Four AA cells, 92 g in all, lie side by side in the belly of a toy, and this cover holds them in. Sizes are in mm from the centre of the bay's mouth, at the belly's outer face. The mouth is 63 long and 60 wide in a floor 1.6 thick. Behind its rear edge, at 31.5, two slots 12.6 wide lie 14 to each side, 1.6 to 4.1 up, and run 4.4 deep. A 2.6 screw goes in 36.8 ahead of the centre, in a recess 18.6 wide and 1.6 deep that ends at 41.7, with a pocket 8.8 across whose roof is 4.1 up. A washer's seat in that roof is 5.4 across and 0.5 deep, and the screw's thread starts above it, 4.6 up. A passage 7.5 wide joins pocket and bay. The cells lie crosswise with their undersides 4.1 up. The door may open only with a tool, its screw must stay with it, and the cells must stay in when the toy falls 0.85 m. Make 100,000 a year.

In the fall the cells bring 0.092 × 9.81 × 0.85 = 0.77 J, and the door may have to take all of it. A flat plate would be too limp, so the 1.5 mm ABS plate carries eight ribs, 1.3 mm thick and 2.6 mm high. The cells rest on them. The middle two run on along the lug to the screw.

I estimate that the door still bows by 6 mm, to be tested. Over the 69 mm between tabs and screw that shortens it by 8/3 × 6² / 69 = 1.4 mm. The two tabs, 12 mm wide, reach 4 mm over the inner face of the floor, so they stay engaged.

At the front the screw's head sits in a moulded cup, 8.2 mm across. The top of the cup leaves room for a retaining washer on the thread, which keeps the screw in the door. The edge is 0.3 mm clear of the mouth all round, and four shallow grooves give the thumb a grip.

The part in CadQuery (millimetres):

```python
"""Battery door. The cells lie on its ribs. If it takes all their 0.77 J in a fall from 0.85 m it bows by 6 mm, which draws the tabs out by 1.4 mm of their 4.
X runs forward and Z up. The centre of the bay's mouth, at the belly's outer face, lies at (-17.3, 0, 8.5)."""

from math import radians, tan
import cadquery as cq

SIDES = (1, -1)
DRAFT = 0.6
CLEAR = 2.9
BOSS = 5.6
BOTTOM = 8.5
WALL = 1.6
FLOOR = BOTTOM + WALL
BAY_X = -17.3
CELL_PITCH = 14.9
CELL_Z = FLOOR + 9.8
BAY_LENGTH = 4 * CELL_PITCH + 0.4
BAY_HALF = 28.5
BAY_WALL = 1.5
CRADLE_R = 7.3
MOUTH_LENGTH, MOUTH_HALF = BAY_LENGTH + 2 * BAY_WALL, BAY_HALF + BAY_WALL
DOOR_HINGE_X, DOOR_SCREW_X = BAY_X - MOUTH_LENGTH / 2, 19.5
DOOR_TAB_Y = 14
DOOR_TAB = 12
DOOR_TAB_REACH = 4
DOOR_TAB_TOP = FLOOR + 1.9
DOOR_RIB, DOOR_RIB_TOP, DOOR_RIBS_Y = 1.3, CELL_Z - CRADLE_R, (2.7, 11, 17, 23)  # the inner two run on along the lug
DOOR_GAP, DOOR_LUG, DOOR_CUP, DOOR_SEAT, DOOR_CUP_TOP = 0.3, 18, 8.2, BOTTOM + 2.3, DOOR_RIB_TOP  # the screw's head lies in a cup


def turned(points):
    """The solid of an (r, z) profile about Z."""
    return cq.Workplane("XZ").polyline(points).close().revolve(360, (0, 0, 0), (0, 1, 0))


def peg(d, z0, z1, draft=DRAFT):
    """A drafted round, d across at z0 and narrowing toward z1."""
    return turned([(0, z0), (d / 2, z0), (d / 2 - abs(z1 - z0) * tan(radians(draft)), z1), (0, z1)])


def block(x, y, length, width, z0, z1, draft=DRAFT):
    """A drafted rectangle, full size at z0."""
    less = 2 * abs(z1 - z0) * tan(radians(draft))
    return (
        cq.Workplane("XY", origin=(x, y, z0))
        .rect(length, width)
        .workplane(offset=z1 - z0)
        .rect(length - less, width - less)
        .loft(ruled=True)
    )


def plate(x, length, width, radius):
    """A round-cornered plate on the door's outer face."""
    return (
        cq.Workplane("XY", origin=(x, 0, BOTTOM))
        .rect(length, width)
        .extrude(WALL - 0.1)  # the screw clamps the cup alone
        .edges("|Z")
        .fillet(radius)
    )


door = plate(BAY_X, MOUTH_LENGTH - 2 * DOOR_GAP, 2 * (MOUTH_HALF - DOOR_GAP), 0.8)
door = door.union(plate(DOOR_SCREW_X - 2, DOOR_CUP + 5, DOOR_LUG, 1.5))

for side in SIDES:
    door = door.union(block(DOOR_HINGE_X + (3 - DOOR_TAB_REACH) / 2, side * DOOR_TAB_Y, DOOR_TAB_REACH + 3, DOOR_TAB, FLOOR + 0.1, DOOR_TAB_TOP, 0))
    door = door.union(block(DOOR_HINGE_X + (3 + DOOR_GAP) / 2, side * DOOR_TAB_Y, 3 - DOOR_GAP, DOOR_TAB, FLOOR - 0.5, FLOOR + 0.5, 0))
    for y in DOOR_RIBS_Y:
        x0, x1 = BAY_X - BAY_LENGTH / 2 + 0.8, DOOR_SCREW_X - 1 if y < DOOR_CUP / 2 else BAY_X + BAY_LENGTH / 2 - 0.8
        door = door.union(block((x0 + x1) / 2, side * y, x1 - x0, DOOR_RIB, FLOOR - 0.5, DOOR_RIB_TOP))

screw = (DOOR_SCREW_X, 0, 0)
door = (
    door.union(peg(DOOR_CUP, FLOOR - 0.5, DOOR_CUP_TOP, 2).translate(screw))
    .cut(peg(BOSS, BOTTOM, DOOR_SEAT, 2).translate(screw))
    .cut(peg(CLEAR, BOTTOM, DOOR_CUP_TOP, 0).translate(screw))
)

# thumb grip
grip = (
    cq.Workplane("XY", origin=(0, 0, BOTTOM))
    .pushPoints([(BAY_X + MOUTH_LENGTH / 2 - 5 - 2.5 * k, 0) for k in range(4)])
    .box(1.1, 16, 0.7)
)
door = door.cut(grip)

result = door
```
